A spin dryer's door drops into a pocket at the front of the machine, and its drips must stay there until they drain. This part is the pocket's floor; we need 150 a year.

Measure from the stand's front edge and the centre line.
- Polypropylene walls stand around it: side walls with inner faces 444.3 mm apart, front wall's inner face at 3.35 mm, back wall's at 238.65 mm. Each wall has a recess 1.5 mm deep, cut to suit the floor's edge.
- A 6.35 mm polypropylene dam crosses the full width from 56 to 62.35 mm. Only the space in front of it gets wet. It drains through the left wall, by a pipe centred 24 mm from the stand's front edge. The pipe's bore begins 7 mm above the floor, and water below that level stays.
- Below are two 40 mm wide rails, centred 205 mm either side, and a cross rail from 0 to 40 mm.
- Over each rail stands a foot of the door's lift, 22 × 97 mm, with M6 screws at 73 and 152 mm. It pushes or pulls with up to 50 N.

The water carries traces of dilute acid.

The floor has to join five polypropylene panels without leaking and pass the lift's force to the rails. Polypropylene sheet welds to all of them with hot gas and stands the acid traces. It is 9.5 mm thick and routed from one side.

- **Outline:** 447.3 × 238.3 mm. That is 1.5 mm more than the pocket's inside on every edge, so the floor sits in the walls' recesses and locates them for welding.
- **Dam groove:** 6.55 mm wide and 1.5 mm deep across the full width. It holds the 6.35 mm dam in line while it is welded, and leaves 8 mm of floor beneath.
- **Screw holes:** four of 6.6 mm, 205 mm either side of the centre, at 73 and 152 mm. All lie behind the dam, so the wet part of the floor has no hole in it. The lift's feet clamp the sheet directly onto the rails, which puts it in compression there and not in bending.

CAD program (build123d, mm):

```python
"""Pocket floor. Drawn over the stand's front edge."""

from build123d import *

WALL = 6.35  # 1/4 in polypropylene
PANEL = 9.5  # 3/8 in polypropylene
CLEAR = {3: 3.4, 4: 4.5, 5: 5.5, 6: 6.6, 8: 9}  # clearance holes
DADO = 1.5
DADO_R = 2.5
Z = Vector(0, 0, 1)
BAR = 40
CAP_T = 3
STAND_W = 450
STEP_Y = 248
RAIL_X = (STAND_W - BAR) / 2
WIDTH = 457
INNER = WIDTH - 2 * WALL
HOUSED = INNER + 2 * DADO  # panels that are let into both sides
FRONT_Y = -CAP_T
TUB_REAR_Y = STEP_Y - CAP_T
BASE_Y = TUB_REAR_Y - WALL
DAM_Y = 56
WELD_GAP = 0.1
SHOE_SCREW_YS = (73, 152)
LOW = (Align.CENTER, Align.CENTER, Align.MIN)
CORNER = (Align.MIN,) * 3


def aim(at, way, x=None):
    return Plane(origin=at, x_dir=x, z_dir=way).location


def drill(d, depth, mouths, way=-Z):
    with Locations(*[aim(p, way) for p in mouths]):
        Cylinder(d / 2, depth, align=LOW, mode=Mode.SUBTRACT)


def block(x0, x1, y0, y1, z0, z1, mode=Mode.ADD):
    with Locations((x0, y0, z0)):
        Box(x1 - x0, y1 - y0, z1 - z0, align=CORNER, mode=mode)


def rounded(wide, high, r, places, z0, z1, mode=Mode.SUBTRACT, plane=Plane.XY):
    """Windows, pockets or pads with round corners; with no radius, slots with round ends."""
    with BuildSketch(plane.offset(z0)) as sketch:
        with Locations(*places):
            if r:
                RectangleRounded(wide, high, r)
            else:
                SlotOverall(max(wide, high), min(wide, high), rotation=90 * (high > wide))
    extrude(sketch.sketch, amount=z1 - z0, mode=mode)


def housing(x0, x1, y0, y1, face, plane=Plane.XY):
    """A shallow groove or rebate in the face at that height, for the edge of another panel. Its round ends run on past that edge."""
    more_x, more_y = (DADO_R, WELD_GAP) if x1 - x0 > y1 - y0 else (WELD_GAP, DADO_R)
    rounded(x1 - x0 + 2 * more_x, y1 - y0 + 2 * more_y, DADO_R, [((x0 + x1) / 2, (y0 + y1) / 2)], face - DADO, face + DADO, plane=plane)


with BuildPart() as part:
    block(-HOUSED / 2, HOUSED / 2, FRONT_Y + WALL - DADO, BASE_Y + DADO, 0, PANEL)
    housing(-HOUSED / 2, HOUSED / 2, DAM_Y, DAM_Y + WALL, PANEL)
    drill(CLEAR[6], PANEL, [(s * RAIL_X, y, PANEL) for s in (-1, 1) for y in SHOE_SCREW_YS])

result = part.part
```
